Front half of the left shoulder cap of a toy robot. The cap turns with the shoulder and carries the arm, which a child can lift sideways.
- Datum: the lift pivot, a fore-and-aft axis on the seam with the rear half. Inboard is toward the torso.
- Upper arm: a disc 25 mm across and 16 mm thick, centred on the pivot, with a 7.25 mm hole. Its shaft is 21 mm wide and swings from hanging to 102° outward.
- Shoulder spindle: a 13 mm square, 2 mm thick, 15.3 to 17.3 mm inboard, on a 10 mm round journal that leads to the torso. The cap must turn with it.
- Torso flank: 20.3 mm inboard.
- Friction ring: rubber, 7 mm bore and 1.5 mm cord, squeezed to 1.1 mm between the arm's disc and the rear half. It presses the disc against this piece, so that the arm stays where it is put.
- A 67 N pull on the hand hangs from the pivot, shared with the rear half.
- Visible, in a colour of its own; 100,000 a year.

A split along the seam lets the cap close over arm disc and spindle together, so neither needs its own fastening. Coloured ABS with 2 mm walls makes the shell.

A 7 mm stub on the pivot enters the arm's hole, and a shoulder 8 mm from the seam meets the disc's face. The stub's end carries a spigot and a screw hole, so one screw from behind closes the cap on its most loaded axis. Stub and post are a 5 mm boss with four ribs, 1.2 mm thick at the wall, whose edges form the 7 mm stub and whose steps form the shoulder. A full post behind the shoulder, 10.2 mm across with only the 1.9 mm screw hole in it, would put over 4 mm of plastic round the hole, behind a 2 mm wall that shows, and the face would sink there. The boss has less than 2 mm round the hole. Two of the ribs stand upright, in line with the pull of a hanging arm.

The spindle's square lies between two ribs, which makes the cap turn with it. They leave 0.04 mm on each side at the seam, and their draft closes this to a light press of 0.02 mm at the front end of the square's flats. The shell's inner wall and a cross wall hold it endways. A 67 N pull tips the square by 67 × 16.3 = 1.1 N m. Across 13 mm that is a pair of 84 N forces, half of it in this piece.

The slot for the arm is 8.7 mm deep from the seam, 0.7 mm more than the disc. It is open below and outward for the 102° swing.

CAD program (CadQuery, mm):

```python
"""Left cap front."""

import math
import cadquery as cq

WALL = 2.0
THIN = 1.5  # wall over the arch in the lower edge
DRAFT = 1.5
SEAM = 0.3  # the chamfer on each rim that makes a seam show
FIT = 0.1  # between moulded pieces that sit in each other
FREE = 99  # marks a corner that is rounded right up to its neighbours
PILOT = 1.9
BOSS = 5.0
SPIGOT, SPIGOT_H = 4.0, 1.2
SPINDLE_D = 10
LIFT_X = 70.5  # from the robot's middle out to the lift pivot; SPINDLE_HEAD is measured from the middle too
CAP = [[(x, d, -19 + 0.026 * d) for x, d in ((-18.6, 0), (-18.3, 10.6), (2, 12), (14.8, 11.3), (16.1, 0))],
       [(-19.6, 0, -15.5), (-19.2, 14.3, -15.5), (2, 16, -15.5), (17.1, 14.6, -15.5), (18.3, 0, -15.5)],
       [(-19.6, 0, 0), (-18.9, 21, 0), (0, 22.8, 0), (14.8, 16.8, 0), (17.2, 0, 0)],
       [(-19.6, 0, 15.3), (-19.1, 15.6, 15), (-5, 16.8, 17), (8.6, 13.6, 16.6), (10, 0, 16.8)],
       [(-19.6, 0, 16), (-19.1, 14.5, 15.7), (-5, 15.6, 17.6), (7.7, 12.7, 17.3), (9.1, 0, 17.5)],
       [(x, d, 20.4 + 0.07 * x - 0.04 * d) for x, d in ((-19.6, 0), (-19.2, 12.6), (-5, 13.4), (5.6, 11), (7, 0))]]
CAP_RIDGE = [[(x, d, 12 + 0.03 * d) for x, d in ((-19, 0), (-18.6, 12), (4.8, 10.3), (5.9, 0))],
             [(x, d, 24.6 + 0.13 * x - 0.05 * d) for x, d in ((-18.3, 0), (-17.9, 8.6), (1.6, 7.2), (2.6, 0))]]
CAP_FRONT = 0.93  # the depth of its flat ends and its ridge at the front, as a share of that behind
CAP_NOSE = [(13.6, 13.8, 12.2), (19.3, 18.3, 13.4), (14.7, 14.8, 12), (13.8, 13.9, 11.5)]  # depths at the front of the sections between
CAP_SLOT = [(-12.5, -23, 2.5), (25, -23, 2.5), (25, 13.4, 2.5), (4, 13.4, 2.5), (-12.5, -12, 2.5)]
CAP_ARCH = (45, -17.4)  # radius and top of the arch in its lower edge
JOURNAL = 7
DISC_HALF = 8
SPINDLE_HEAD = 53.2
SPINDLE_SQUARE = 13
Z = cq.Vector(0, 0, 1)
FRONT = cq.Vector(0, -1, 0)


def slope(degrees):
    return math.tan(math.radians(degrees))


def eased(points, rounds, closed):
    """A polyline with its corners rounded over the given lengths: the control points of each straight and each curve."""
    legs, spans = [], []
    for i in range(len(points) - (not closed)):
        a, b, ra, rb = points[i], points[(i + 1) % len(points)], rounds[i], rounds[(i + 1) % len(points)]
        fa, fb = (min(r / (b - a).Length, 0.4) for r in (ra, rb))
        fa = fa if ra != FREE else 0.5 if rb == FREE else 1 - fb
        fb = fb if rb != FREE else 1 - fa
        legs.append((a + (b - a) * fa, b + (a - b) * fb, FREE not in (ra, rb)))
    for i, (start, end, straight) in enumerate(legs):
        if rounds[i]:
            spans.append([legs[i - 1][1], points[i], start])
        if straight:
            spans.append([start, end])
    return spans


def facing(points, inside):
    """The normal of a flat outline, turned toward a point."""
    normal = sum((a.cross(b) for a, b in zip(points, [*points[1:], points[0]])), cq.Vector()).normalized()
    return normal * math.copysign(1, normal.dot(inside - points[0]))


def moved_in(rows, closed, depth, ends, rim):
    """Sections moved inward: their flanks by depth, their flat ends by ends, their rim on the parting by rim."""
    count = len(rows[0])
    centre = sum((p for row in rows for p in row), cq.Vector()) * (1 / (len(rows) * count))
    parting = facing(rows[0] if closed else [row[0] for row in rows] + [row[-1] for row in rows[::-1]], centre)
    caps = {i: facing(rows[i], centre) for i in (0, len(rows) - 1)}
    normals = {(i, j): [((rows[i + a][j] - p).cross(row[(j + b) % count] - p) * (a * b)).normalized() for a in (-1, 1) for b in (-1, 1)
                        if 0 <= i + a < len(rows) and (closed or 0 <= j + b < count)] for i, row in enumerate(rows) for j, p in enumerate(row)}
    way = math.copysign(1, sum(n.dot(centre - rows[i][j]) for (i, j), some in normals.items() for n in some))

    def shifted(i, j):
        on_rim = i == 0 if closed else j in (0, count - 1)
        flats = [(parting, rim)] * on_rim + ([(caps[i], ends)] if i in caps and not (closed and on_rim) else [])
        move = cq.Vector()
        for step in range(18):
            if step < 10:
                pull = sum((n * (way * depth - n.dot(move)) for n in normals[i, j]), cq.Vector())
                move = move + pull * (1.5 / len(normals[i, j]))
            for normal, far in flats:
                move = move + normal * (far - normal.dot(move))
        return rows[i][j] + move

    return [[shifted(i, j) for j in range(count)] for i in range(len(rows))], parting


def curve_point(points, t):
    """A point on the curve of three control points."""
    a, b, c = points
    return a * (1 - t) ** 2 + b * (2 * t * (1 - t)) + c * t ** 2


def patch_face(net):
    """The face of a net of control points, two or three each way."""
    if len(net) == 3 and len(net[0]) == 3:
        steps = [i / 14 for i in range(15)]
        grid = [[curve_point([curve_point(line, v) for line in net], u) for v in steps] for u in steps]
        return cq.Face.makeSplineApprox(grid, tol=1e-4, minDeg=6, maxDeg=8)
    first, last = net if len(net) == 2 else zip(*net)
    return cq.Face.makeRuledSurface(cq.Edge.makeBezier(list(first)), cq.Edge.makeBezier(list(last)))


def flat_face(spans):
    edges = [cq.Edge.makeBezier(list(s)) if len(s) > 2 else cq.Edge.makeLine(*s) for s in spans]
    return cq.Face.makeFromWires(cq.Wire.assembleEdges(edges))


def sewn(faces):
    """A solid of faces whose edges meet to 0.001 mm: they are sewn at a thousandth of their size."""
    small = cq.Shell.makeShell([face.scale(0.001) for face in faces])
    return cq.Solid.makeSolid(small.scale(1000))


def lofted(rows, across, along, wall=0.0, edge=1.0, closed=False):
    """A half body lofted through sections, with its creases rounded by across (within a section) and along (between sections).
    The sections are arches that stand on the parting, or closed rings of which the first lies in it. Flat ends get the edge radius.
    With wall it is the room inside, which runs on past the parting."""
    rows = [[cq.Vector(*p) for p in row] for row in rows]
    across, along = list(across) if closed else [0, *across, 0], [0, *along, 0]
    if wall:
        rows, edge = moved_in(rows, closed, wall, wall, -0.8)[0], min(edge, 0.6)
    inner, parting = moved_in(rows, closed, 2.5 * edge, 0, 0)
    rows, along = [*rows, inner[-1]], [*along[:-1], edge, 0]
    if not closed:
        rows, along = [inner[0], *rows], [0, edge, *along[1:]]
    if not closed and not wall:
        def lifted(p, q):
            return p + (q - p) * (0.8 * SEAM / parting.dot(q - p))

        def drawn_in(p, q):
            return p + (q - p - parting * parting.dot(q - p)).normalized() * SEAM

        rows = [[drawn_in(r[0], r[-1]), lifted(r[0], r[1]), *r[1:-1], lifted(r[-1], r[-2]), drawn_in(r[-1], r[0])] for r in rows]
        across = [0, *across, 0]
    strips = [[eased(column, along, False)[not closed:-1] for column in zip(*spans)]
              for spans in zip(*(eased(row, across, closed) for row in rows))]
    faces = [patch_face(patch) for strip in strips for patch in zip(*strip)]
    borders = [[[line[k][k] for line in strip] for strip in strips] for k in (0, -1)]
    if closed:
        flats = borders
    else:
        chords = [[border[0][0], border[-1][-1]] for border in borders]
        flats = [borders[0] + chords[:1], borders[1] + chords[1:], strips[0][0] + strips[-1][-1] + chords]
    return sewn(faces + [flat_face(flat) for flat in flats])


def set_back(outline, far):
    """An outline with each side moved inward."""
    corners = [cq.Vector(a, b, 0) for a, b, *_ in outline]
    following = corners[1:] + corners[:1]
    turn = math.copysign(1, sum(p.cross(q).z for p, q in zip(corners, following)))
    sides = [Z.cross(q - p).normalized() * turn for p, q in zip(corners, following)]
    return [(p + (m + n) * (far / (1 + m.dot(n)))).toTuple()[:2] for p, m, n in zip(corners, sides[-1:] + sides, sides)]


def prism(outline, y, length, draft):
    """An outline in x and z, extruded to the front from y and narrowing by its draft; a negative draft widens it."""
    near = [cq.Vector(a, y, b) for a, b in outline]
    far = [cq.Vector(a, y - length, b) for a, b in set_back(outline, length * slope(draft))]
    flanks = [[near[i - 1], near[i], far[i], far[i - 1]] for i in range(len(near))]
    faces = [cq.Face.makeFromWires(cq.Wire.makePolygon(points, close=True)) for points in (near, far, *flanks)]
    return cq.Solid.makeSolid(cq.Shell.makeShell(faces))


def oblong(a0, a1, b0, b1):
    return [(a0, b0), (a1, b0), (a1, b1), (a0, b1)]


def rod(at, d, length, draft):
    """A round post or hole from a point to the front; it widens by its draft."""
    return cq.Solid.makeCone(d / 2, d / 2 + length * slope(draft), length, cq.Vector(*at), FRONT)


def turned(profile):
    """A profile of (radius, height to the front) revolved about the y axis."""
    return cq.Workplane("XY").polyline([(r, -h) for r, h in profile]).close().revolve(360, (0, 0, 0), (0, 1, 0))


def cap_skin(wall=0.0):
    body, ridge = ([[(x, -d * CAP_FRONT, z) for x, d, z in row] for row in rows] for rows in (CAP, CAP_RIDGE))
    body[1:-1] = [[(x, -d, z) for (x, _, z), d in zip(row, (0, *depths, 0))] for row, depths in zip(CAP[1:], CAP_NOSE)]
    whole = cq.Workplane(obj=lofted(body, [3.5, FREE, 4], [2.2, FREE, 0.5, 0.3], wall, 1.3))
    return whole.union(lofted(ridge, [3, 3.5], [], wall, 2.6))


def cap_slot():
    start, end = 1, -(DISC_HALF + 0.7)
    rings = [[(a, start, b) for a, b, _ in CAP_SLOT],
             [(a, end, b) for a, b in set_back(CAP_SLOT, slope(DRAFT) * (start - end))]]
    return lofted(rings, [r for *_, r in CAP_SLOT], [], edge=2, closed=True)


def cap_arch(start, wall=0.0):
    radius, top = CAP_ARCH
    return rod((2, -start, top - radius), 2 * (radius + wall), 15, 2)


def make_left_cap_front():
    skin, half = cap_skin(), SPINDLE_SQUARE / 2 + 0.05
    post = turned([(0, -2), (JOURNAL / 2 - 0.15, -2), (JOURNAL / 2, DISC_HALF), (5.1, DISC_HALF), (5.4, 24), (0, 24)])

    # a boss and four ribs within the post's outline, 1.2 thick at the wall, so that the face doesn't sink
    inside = [rod((0, 2, 0), BOSS, 26, 0.6)]
    for outline in (oblong(-6, 6, -0.42, 0.42), oblong(-0.42, 0.42, -6, 6)):
        inside.append(post.intersect(cq.Workplane(obj=prism(outline, 3, 25, -0.6))))
    inside += [prism(oblong(-21, -13.9, up * half, up * (half + 1.3)), 1, 22, -0.6) for up in (1, -1)]  # they grip the spindle's square
    inside.append(prism(oblong(SPINDLE_HEAD + 2.15 - LIFT_X, -13.8, -half - 1.3, half + 1.3), 1, 22, -0.6))
    inside.append(cap_arch(DISC_HALF + 0.75, THIN))

    spindle = cq.Workplane("YZ", origin=(-21, 0, 0)).circle((SPINDLE_D + FIT) / 2).extrude(5)
    room = cap_skin(WALL).union(cap_slot()).union(spindle)
    for solid in inside:
        room = room.cut(solid)
    cap = skin.cut(room)

    # the tip of the boss, which centres the other half
    cap = cap.union(turned([(0, 0.6), (SPIGOT / 2, 0.6), (SPIGOT / 2, 0.3 - SPIGOT_H), (SPIGOT / 2 - 0.3, -SPIGOT_H), (0, -SPIGOT_H)]))

    # the hole in the boss, cored down to the level of the wall
    line = cq.Edge.makeLine(cq.Vector(0, 0, 0), cq.Vector(0, -40, 0)).intersect(skin.val())
    depth = min(sum(e.Length() for e in line.Edges()) - 2.4, 10.6 * PILOT - SPIGOT_H)
    cap = cap.cut(rod((0, SPIGOT_H + 0.1, 0), PILOT, depth + SPIGOT_H, -0.6))
    return cap.cut(cap_arch(5))


result = make_left_cap_front()
```
